- Guides ground coffee from a grinder into an open brewing chamber.
- Datum: centre of the chamber's rim; x to the right, z up.
- Start: a 20 mm hole at x −75 in a stainless bracket, whose underside is at z 102.
- Target: the chamber's 50 mm bore at z 0.
- A piston, 49.7 mm across, waits with its face at z 44 and then moves straight down into the bore.
- A wiper sweeps over the rim between z 0.8 and 8.8.
- 9 to 18 g of fine, slightly oily grounds per drink, about 50 drinks a day. Steam rises from the chamber.
- Needed: 4,000 a year.

Grounds need a steep, smooth path that ends short of the piston. A straight stainless tube, 22 mm with a 1 mm wall, gives that with two mitre cuts and a weld to the bracket.

It leans 33° from vertical. Its centre line meets the rim about 8 mm left of the middle, and the whole bore aims inside the 50 mm mouth. The upper end is cut level, to sit flat under the bracket.

The lower end is cut upright at x −27.4, which leaves 2.6 mm beside the piston's path. The tube's lowest edge is then at z 10.1, 1.3 mm above the wiper. So it can't be longer.

The price is an open gap. Grains that leave slowly drop from the lip, 27 mm from the middle, and miss the 25 mm radius of the bore. Large doses may therefore spill a little.

The part in CadQuery (millimetres):

```python
"""Chute, drawn upright, with z up the tube's axis.

The origin is where the axis meets the upper cut: x -74, z 102 from the
centre of the chamber's rim. In place the tube leans 33 degrees, with its
lower end to the right, toward the chamber.
"""

import math

import cadquery as cq

CHUTE_D = 22
CHUTE_LEAN = 33
CHUTE_L = 85.5

tube = (
    cq.Workplane("XY", origin=(0, 0, -CHUTE_L - 25))
    .circle(CHUTE_D / 2)
    .circle((CHUTE_D - 2) / 2)
    .extrude(CHUTE_L + 35)
)

# Side view of the slanted ends, wider than the tube
x = CHUTE_D
top = x * math.tan(math.radians(CHUTE_LEAN))
bottom = x * math.tan(math.radians(90 - CHUTE_LEAN))
side = (
    cq.Workplane("XZ")
    .polyline([(-x, top), (x, -top), (x, -CHUTE_L + bottom), (-x, -CHUTE_L - bottom)])
    .close()
    .extrude(CHUTE_D, both=True)
)

result = tube.intersect(side)
```
